In a battery-free turn counter, this 19-tooth gear of module 0.5 turns a small magnet under a sensor and passes the motion on. It meshes with a 20-tooth driver at 9.80 mm centre distance and a 17-tooth gear at 9.05 mm, turning at up to 4,420 rpm under almost no load, at 0 to 40 °C in changing humidity. From the floor of its case, it can run in a 3.2 mm hole through the 2 mm floor and a 5.5 mm hole in a steel plate between 3.2 and 4.7 mm up; the magnet, 3 mm across and 1.5 mm thick, must end level with the plate's top, and 3,000 gears are needed a year.

Load is negligible, so a nylon moulding does the job: teeth, journals and magnet pocket come out in one piece, and it runs quietly.

Nylon swells, and the centres don't move with it. If both gears grow by 1 %, the first mesh loses about 2 x 0.0975 x tan 20° = 0.07 mm of backlash. Thinning each tooth by 0.07 mm, with mating gears cut the same, gives 0.14 mm, and the centres, set 0.05 mm wide, add 0.04 mm. Roots 0.7 mm deep leave room for the mating tips.

The toothed part is 2.8 mm wide, which leaves 0.4 mm of end play under the plate. A 3 mm stub runs in the floor and a 5.3 mm boss in the plate, each with 0.2 mm of play, so the gear is held at both ends.

The magnet is bonded in a 3.12 mm pocket with a 1.1 mm wall. A 1.2 mm core hole thins the stub so that it doesn't sink.

The part in CadQuery (millimetres):

```python
"""Second gear. z = 0 is the underside of the teeth, 0.2 mm above the floor of the case in the middle of the end play; +z points to the steel plate."""

from math import acos, cos, degrees, pi, radians, sin, tan
import cadquery as cq

MODULE, GEAR_W, GEAR_PLAY = 0.5, 2.8, 0.2
BACKLASH, DEDENDUM = 0.14, 1.4 * MODULE  # room for the nylon to swell with damp and heat
TEETH = {1: 20, 2: 19, 3: 17, 4: 21}  # their angles repeat after 19 x 17 x 21 turns
CASE_FLOOR = 2
SHIELD_T = 1.5
SHIELD_Z = CASE_FLOOR + GEAR_W + 2 * GEAR_PLAY
LID_Z = SHIELD_Z + SHIELD_T
STUB_D = 3
BOSS_D = 5.3
MAGNET_D, MAGNET_L, BOND_PLAY = 3, 1.5, 0.12  # magnetised across the diameter, grade SH


def stepped(start, distance, angle):
    return start[0] + distance * cos(radians(angle)), start[1] + distance * sin(radians(angle))


def gear_outline(teeth):
    """Involute teeth of 20 degrees, the first along +x."""
    pitch = MODULE * teeth / 2
    base, tip, root = pitch * cos(radians(20)), pitch + MODULE, pitch - DEDENDUM

    def half_tooth(r):
        a = acos(min(base / r, 1))
        return degrees((pi * MODULE - BACKLASH) / (4 * pitch) + tan(radians(20)) - radians(20) - tan(a) + a)

    radii = (max(base, root + 0.1), (base + tip) / 2, tip)
    outline = cq.Workplane("XY")
    for k in range(teeth):
        middle = 360 * k / teeth
        rise, fall = ([stepped((0, 0), r, middle + s * half_tooth(r)) for r in radii] for s in (-1, 1))
        foot, heel = (stepped((0, 0), root, middle + s * half_tooth(radii[0])) for s in (-1, 1))
        outline = outline.lineTo(*foot) if k else outline.moveTo(*foot)
        outline = (
            outline.lineTo(*rise[0])
            .threePointArc(rise[1], rise[2])
            .lineTo(*fall[2])
            .threePointArc(fall[1], fall[0])
            .lineTo(*heel)
        )
    return outline.close()


GEAR_TOP = LID_Z - CASE_FLOOR - GEAR_PLAY


def magnet_gear(teeth):
    return (
        gear_outline(teeth)
        .extrude(GEAR_W)
        .union(cq.Workplane("XY").circle(BOSS_D / 2).extrude(GEAR_TOP))
        .faces(">Z")
        .workplane()
        .hole(MAGNET_D + BOND_PLAY, MAGNET_L)
    )


teeth = TEETH[2]

result = (
    magnet_gear(teeth)
    .union(cq.Workplane("XY").circle(STUB_D / 2).extrude(-CASE_FLOOR))
    .faces("<Z")
    .workplane()
    .hole(2 * 0.6, CASE_FLOOR + 1)
)
```
